On an excavator grab, a 35 mm pin carries the base of a cylinder between two upright plates. On one side the cylinder's eye stands well away from its plate, and the pin needs support across that gap.

Datum: the plate's face toward the eye.
- Eye face: 32 mm away, 60 mm in diameter. It needs 2 mm of side play.
- Plate: 16 mm thick, hole 45.4 mm, with a round top of 45 mm radius about the pin.
- Load at this plate: 24.5 kN across the pin, along a nearly constant line. It reverses, with up to 15.7 kN, when the cylinder pulls the jaw open.

The piece is welded to the plate. The pin's bore is finished afterwards, in line with the opposite plate. Mud and rain; 240 a year, two on each grab.

Without support, 24.5 kN would act 32 mm out from the plate and bend the pin with 784 N m, about 190 MPa in a 35 mm pin. A boss 30 mm long carries the pin to within 2 mm of the eye and also sets the side play.

The boss now takes that bending. With the load at its very end, the 62 mm body sees 24.5 × 23 = 564 N m at the top of its flare, or 27 MPa. Its face, 60 mm across inside the chamfer, also covers the 60 mm eye, which can rub against it without catching an edge.

A 45 mm spigot runs through the full 16 mm of plate. It holds the long boss square for welding and gives 44 mm of bore between the end chamfers, so the pin pressure is 16 MPa. The foot flares to 76 mm and leaves 7 mm of plate for the weld.

It is turned from 80 mm S355 round bar and drilled: stock hollow bar of that size has a bore of about 40 mm or more, too wide for this pin. The bore is left at 33 mm until the boss is welded on; the program shows the finished 35 mm.

CAD program (CadQuery, mm):

```python
"""Long ear boss."""

import cadquery as cq

TINE_T = 20
CHEEK_T = 16
MOVING_TINE_Y = 144
LEVER_Y = 216
CHEEK_Y = 90
INNER_EAR_Y = CHEEK_Y + CHEEK_T
RAM_Y = (MOVING_TINE_Y + TINE_T + LEVER_Y) / 2
BOSS_SKIRT = 7
EAR_BOSS_D = 62
SPIGOT_WALL = 5
EDGE = 1  # lead-in chamfers
RAM_PIN_BORE = 35
BASE_EYE_L = 72
EYE_PLAY = 2
LONG_EAR_BOSS_L = RAM_Y - BASE_EYE_L / 2 - EYE_PLAY - (INNER_EAR_Y + CHEEK_T)


def half_section(*corners):
    """The half section of a round piece, from corners (diameter, z)."""
    return cq.Workplane("XZ").polyline([(d / 2, z) for d, z in corners]).close()


bore = RAM_PIN_BORE
diameter = EAR_BOSS_D
length = LONG_EAR_BOSS_L
spigot_l = CHEEK_T

skirt, spigot = diameter + 2 * BOSS_SKIRT, bore + 2 * SPIGOT_WALL

result = (
    half_section(
        (bore, -spigot_l),
        (spigot, -spigot_l),
        (spigot, 0),
        (skirt, 0),
        (skirt, EDGE),
        (diameter, BOSS_SKIRT),
        (diameter, length),
        (bore, length),
    )
    .revolve(360, (0, 0, 0), (0, 1, 0))
    .faces("<Z or >Z")
    .edges()
    .chamfer(EDGE)
)
```
